A sewer camera's drum swings in a fork, and this pivot both carries it and turns it; 200 a year. Measured outward from the drum's flat: the drum has a seat 17 across and 3 deep, with three M2 threads on a 10.8 circle and a 2 mm dowel on the same circle; a PTFE lip seal runs on a 17 mm shaft from 1.1 to 3.5, with water to 8 m deep on the drum's side; a 17 × 23 × 4 bearing lies from 4.5 to 8.5. Beyond it a brass gear, bore 15 with a web 2.5 thick, is squeezed against this part from 10 outward by a 370 N disc spring under a cap with a central M3 screw, and slips at 0.85 N m. Between spring and gear lies a steel plate 1.5 thick, which the standing heads of the three M2 screws keep from turning on this part, so the gear rubs on two faces.

One turned piece is foot, shaft, bearing stop and clutch face in a row. A PTFE lip wears soft steel, so I use stainless 420, harden the journal to 52 HRC and plunge-grind it to 16.99 mm.

The foot fills the drum's seat. Its last 0.75 mm is cut down to 14.2, which leaves a ring-shaped space for a 1 mm O-ring. That keeps water from the screw holes.

Above the bearing, a 19.5 flange comes first and stands over the inner ring. Only 0.3 further out does it widen to the 23 mm friction face, so it clears the standing outer ring. The gear is centred by a spigot 1.9 high. That is lower than the 2.5 web, so the spring squeezes the web and not the spigot.

The screws run right through to the drum. At slip the dowel alone could carry the torque: 0.85 / 0.0054 = 157 N, or 50 MPa in shear.

The part in FreeCAD (millimetres):

```python
"""Drive trunnion, with the swing gear's friction face and spigot"""

import FreeCAD as App
import Part
from FreeCAD import Vector
from math import cos, radians, sin

PITCH = {2: 0.4, 2.5: 0.45, 3: 0.5, 4: 0.7, 5: 0.8, 6: 1, 8: 1.25, 10: 1.5, 12: 1.5, 16: 1.5, 18: 1, 28: 1, 30: 1.5, 33: 0.5}  # ISO metric
CLOSE_M2 = 2.2
PRESS = 0.03
PLAY = 0.05
FORK_W = 70
TRUNNION_D = 17
TRUNNION_SEAT = 3
TRUNNION_FLANGE = (19.5, 1.5)
TRUNNION_PCD = 10.8
FOOT_SEAL = 14
FOOT_STEP = 0.75
TRUNNION_DOWEL_HOLE = 2.1
SWING_PLATE_D = 23
SWING_SPIGOT = (15, 1.9)
SWING_CAP_TAP = 7.5
DRUM_H = 53


def polar(r, angle):
    return Vector(r * cos(radians(angle)), r * sin(radians(angle)), 0)


def ring(pcd, count):
    return [polar(pcd / 2, 360 * k / count) for k in range(count)]


TRUNNION_SCREWS, TRUNNION_KEY = ring(TRUNNION_PCD, 3), polar(TRUNNION_PCD / 2, 60)


def drill(shape, places, top, d, depth):
    holes = [Part.makeCylinder(d / 2, depth, p + Vector(0, 0, top - depth)) for p in places]
    return shape.cut(holes)


def tap(shape, places, top, m, depth):
    """A blind thread, with the tap drill's run-out under it."""
    shape = drill(shape, places, top, m, depth)
    return drill(shape, places, top, round(m - PITCH[m], 2), depth + 2 * PITCH[m])


def turn(*profile):
    """Revolves a profile of (diameter, z) about z."""
    points = [Vector(d / 2, 0, z) for d, z in profile]
    face = Part.Face(Part.makePolygon(points + points[:1]))
    return face.revolve(Vector(0, 0, 0), Vector(0, 0, 1), 360)


TRUNNION_JOURNAL = (FOOT_STEP + 0.5 - TRUNNION_SEAT, (FORK_W - DRUM_H) / 2 + PLAY)
TRUNNION_TOP = (FORK_W - DRUM_H) / 2 + TRUNNION_FLANGE[1]
SPIGOT_TOP = TRUNNION_TOP + SWING_SPIGOT[1]


def trunnion(bore, top, *head):
    """z runs outward from the drum's flat. It slides in, and is dowelled and screwed; its journal is induction-hardened and plunge-ground."""
    d, (start, flange), foot = TRUNNION_D - 0.01, TRUNNION_JOURNAL, -TRUNNION_SEAT
    step = foot + FOOT_STEP
    body = turn((bore, foot), (FOOT_SEAL + 0.2, foot), (FOOT_SEAL + 0.2, step), (d - 0.6, step), (d, start), (d, flange), (TRUNNION_FLANGE[0], flange), *head, (bore, top))
    body = drill(body, TRUNNION_SCREWS, top, CLOSE_M2, top - foot)
    return drill(body, [TRUNNION_KEY], top, TRUNNION_DOWEL_HOLE, top - foot)


under, d = TRUNNION_JOURNAL[1] + 0.3, SWING_SPIGOT[0] - PRESS
pin = trunnion(0, SPIGOT_TOP, (TRUNNION_FLANGE[0], under), (SWING_PLATE_D, under), (SWING_PLATE_D, TRUNNION_TOP), (d, TRUNNION_TOP), (d, SPIGOT_TOP - 0.15), (d - 0.3, SPIGOT_TOP))
pin = tap(pin, [Vector(0, 0, 0)], SPIGOT_TOP, 3, SWING_CAP_TAP)

result = pin
Part.show(result)
```
